Cables rise through the middle of a robot's slewing joint, and the gearbox round them is full of grease. Design the sleeve that keeps the two apart.

Heights are from the deck of the fixed base. The deck has a recess 84 mm across and 5 mm deep, with a 58 mm hole below it. The reducer's fixed flange bolts down on the deck and has a 73 mm hole. From 44 to 100 mm, a gear with a 63 mm bore spins round the sleeve. A 60 × 75 × 8 mm lip seal in the turning part sits from 103 to 111 mm; above it is a 62 mm bore, free up to 139 mm.

The seal turns at up to 165°/s, back and forth, for the robot's life. The cable bundle is 18 mm thick and twists by 170° each way. 300 a year.

The seal runs on this sleeve, so its outside is 60 mm and must be hard and smooth. I use C45 turned from thick tube, with the seal track induction-hardened and plunge-ground. A soft track would wear a groove under the lip, and grease would reach the cables.

The foot is a flange 5 mm thick that fills the recess, 0.06 mm oversize for a press fit. The reducer's 73 mm hole is smaller than the flange, so the reducer traps it and no screws are needed.

The bore is 52 mm. That leaves a 4 mm wall and plenty of room for an 18 mm bundle to twist. The sleeve ends 119 mm above the deck, 8 mm past the seal, so the lip never nears the edge. It clears the spinning gear by 1.5 mm all round. The end corners of the bore are chamfered by 1 mm, which spares the cables. On the outside of the top end, such a chamfer would be too little to lead the seal on. It would leave the end 58 mm across, where a 60 mm lip seal needs 56 mm, and the lip, which faces down to the grease, could fold or tear as the turning part is lowered. So the outside there has a smooth taper from 56 to 60 mm, 5.5 mm long (20°), with its edges rounded to 1 mm; it still ends more than 2 mm above the seal.

The model, in build123d:

```python
"""J1 guide tube. Heights here are from the underside of the base, so the deck is at 226."""

import math
from build123d import *

CENTRE = (0, 0)
TUBE_PRESS = 0.06
LEAD_IN = 0.5


def point(axis, level, spot=CENTRE):
    u, v = spot
    return Vector({"x": (level, u, v), "y": (u, level, v), "z": (u, v, level)}[axis[-1]])


def half_section(profile, axis="z", spot=CENTRE):
    return Face(Wire.make_polygon([point(axis, level, (spot[0] + d / 2, spot[1])) for d, level in profile]))


def steps(start, *lands, bore=0):
    """The profile of a stepped shaft: each land is (diameter, the level where it ends)."""
    profile = [(bore, start)]
    for d, end in lands:
        profile += [(d, profile[-1][1]), (d, end)]
    return profile + [(bore, profile[-1][1])]


def chamfered(profile, size=LEAD_IN, but=()):
    """The profile with every outside corner broken, but for those at the levels named."""
    area = sum(a[0] * b[1] - a[1] * b[0] for a, b in zip(profile, profile[1:] + profile[:1]))
    corners, out = [Vector(d / 2, level) for d, level in profile], []
    for before, corner, after in zip(corners[-1:] + corners, corners, corners[1:] + corners[:1]):
        back, on = (before - corner).normalized(), (after - corner).normalized()
        outside = corner.X > 0 and corner.Y not in but and on.cross(back).Z * math.copysign(1, area) > 0.99
        out += [corner + back * size, corner + on * size] if outside else [corner]
    return [(round(2 * p.X, 4), round(p.Y, 4)) for p in out]


J1_SEAL = (60, 75, 8)
DECK_TOP = 226
J1_TUBE_LANDS = [(84 + TUBE_PRESS, DECK_TOP - 5, DECK_TOP), (J1_SEAL[0], DECK_TOP, 339.5)]
J1_TUBE_TIP = (56, 345)  # a taper from here to the upper land leads the seal's lip on
J1_TUBE = chamfered(steps(J1_TUBE_LANDS[0][1], *(land[::2] for land in J1_TUBE_LANDS), bore=52)[:-1] + [J1_TUBE_TIP, (52, J1_TUBE_TIP[1])], 1)

with BuildPart() as tube:
    section = half_section(J1_TUBE)
    revolve(section.fillet_2d(1, [v for v in section.vertices() if v.X > 27.5 and v.Z > 339]), Axis.Z)  # both edges of the taper are rounded

result = tube.part
```
